The far bearing of a cable drum is carried by a flat bracket bar that reaches in from the side. This piece lifts the bar's outer end to the right height above the frame.

- Below: the top of a steel tube, 50 wide. Its corners are rounded to 8, so the middle 34 is flat.
- Above: the bracket bar, 80 wide and 20 thick, its underside 42.9 above the tube.
- The bar is held by two M12 x 40 bolts, 44 apart along the tube, on the tube's centre line. The drum is taken out with them, so the threads must last.
- The bearing puts 0.4 kN on the bar, 120 to one side of the bolts.
- Indoor use. Sixty a year.

The overhung load tips the bar about the post's edge, 25 mm from the bolts: 0.4 x 95 / 25 = 1.5 kN, or about 0.8 kN a bolt. That is little, but the bolts are undone at every drum change, so I want deep threads in solid metal.

A block sawn from 90 x 50 S235 flat bar gives them. It is welded to the tube, whose width its 50 matches. Along its two long sides the weld runs in the groove that the tube's rounded corners leave under it. Its 90 leaves 5 mm beyond the bar at either side. The saw cut sets the height of 42.9.

The two M12 holes are blind, with 26 mm of thread. The bolts go 20 mm in, so they clamp before they bottom, and more than 8 mm of metal stays under the drill's point. A folded or tubular post would need nuts inside it, out of reach.

The part in build123d (millimetres):

```python
"""Spindle post."""

from build123d import *

TUBE_B = 50
BEARER_T = 20
BEARER_DOWN = 80
BEARER_BOLTS = 44
ARM_Z = 365
PEDESTAL_H = 100
PEDESTAL_THREAD = 26
UCP_H = 42.9
SPINDLE_POST_L = 90
DRUM_Z = ARM_Z + PEDESTAL_H + UCP_H
FLANGE_HEADS = {6: (1, 10, 6.6, 14.2, 1.1), 8: (1.25, 13, 8.1, 18, 1.2), 10: (1.5, 15, 9.2, 22.3, 1.5), 12: (1.75, 16, 11.5, 26.6, 1.8), 16: (2, 21, 14.4, 35, 2.4)}
PITCH = {4: 0.7, 5: 0.8, **{d: head[0] for d, head in FLANGE_HEADS.items()}}
RUN_OUT = 3  # pitches of drilled hole under a blind thread
UP = (Align.CENTER, Align.CENTER, Align.MIN)


def half_section(*corners):
    """Corners (radius, z) of a round piece."""
    with BuildSketch(Plane.XZ) as sketch:
        Polygon(*corners, align=None)
    return sketch.sketch


def blind_tap(d, thread):
    """Half the section of a blind tapped hole that goes down from z = 0."""
    core, deep = (d - PITCH[d]) / 2, thread + RUN_OUT * PITCH[d]
    return [(0, 0), (d / 2, 0), (d / 2, -thread), (core, -thread), (core, -deep), (0, -deep - 0.6 * core)]


def tapped_hole(d, thread):
    with BuildPart() as hole:
        revolve(half_section(*blind_tap(d, thread)), axis=Axis.Z)
    return hole.part


SPINDLE_POST_H = DRUM_Z - BEARER_DOWN - BEARER_T - ARM_Z
SPINDLE_POST_HOLES = [(side * BEARER_BOLTS / 2, 0, SPINDLE_POST_H) for side in (1, -1)]

with BuildPart() as block:
    Box(SPINDLE_POST_L, TUBE_B, SPINDLE_POST_H, align=UP)
    with Locations(*SPINDLE_POST_HOLES):
        add(tapped_hole(12, PEDESTAL_THREAD), mode=Mode.SUBTRACT)

result = block.part
```
